- Seals the lid of a small hydraulic oil tank in a model excavator that gets tilted and carried about.
- Tank rim, from its centre: 72 x 42 mm outside with 3 mm corners; opening 64 x 34 mm with 10.5 mm corners. Milled flat.
- Lid: a flat 4 mm aluminium plate with the same outline.
- Four M3 screws pass through at (±31.5, ±16.5), with 7 mm of thread in the tank; they are 10 mm long.
- Mineral oil, ISO VG 46, warm in use. The tank breathes, so there is no pressure beyond splashing.
- The lid comes off now and then for cleaning.
- 200 a year.

With a breather in the tank this joint only has to stop splashes, so a flat gasket will do, and the rim needs no groove. NBR stands mineral oil and survives a few openings of the lid.

I cut it by laser from 1 mm sheet, which needs no knife tool for 200 pieces. It covers the whole rim: 4 mm wide along the walls, with the tank's own corner radii, so nothing hangs into the oil.

The corners are the tight spot. A 3.4 mm hole round each screw leaves 1.9 mm of rubber toward the oil, enough without pressure.

Tightened by 0.15 mm, the sheet is squeezed by 15%. That takes up small unevenness in the lid without pressing the rubber out between the screws. Lid and squeezed gasket take 4.85 mm of the screw's length, so just over 5 mm of thread holds in the aluminium.

CAD program (CadQuery, mm):

```python
"""Tank seal."""

import cadquery as cq

CLEAR = {1.6: 1.8, 2: 2.4, 3: 3.4, 4: 4.5, 6: 6.6}  # clearance holes
TANK_L = 72
TANK_W = 42
TANK_WALL = 4
TANK_CORNER = 10.5
TANK_BOLTS = [(x * (TANK_L / 2 - 4.5), y * (TANK_W / 2 - 4.5)) for x in (-1, 1) for y in (-1, 1)]
GASKET_T = 1


def tank_outline():
    return cq.Sketch().rect(TANK_L, TANK_W).vertices().fillet(3).reset()


def tank_room():
    return (
        cq.Sketch()
        .rect(TANK_L - 2 * TANK_WALL, TANK_W - 2 * TANK_WALL)
        .vertices()
        .fillet(TANK_CORNER)
        .reset()
    )


room = cq.Workplane("XY").placeSketch(tank_room()).extrude(GASKET_T)
bolts = cq.Workplane("XY").pushPoints(TANK_BOLTS).circle(CLEAR[3] / 2).extrude(GASKET_T)

gasket = cq.Workplane("XY").placeSketch(tank_outline()).extrude(GASKET_T).cut(room).cut(bolts)

result = gasket
```
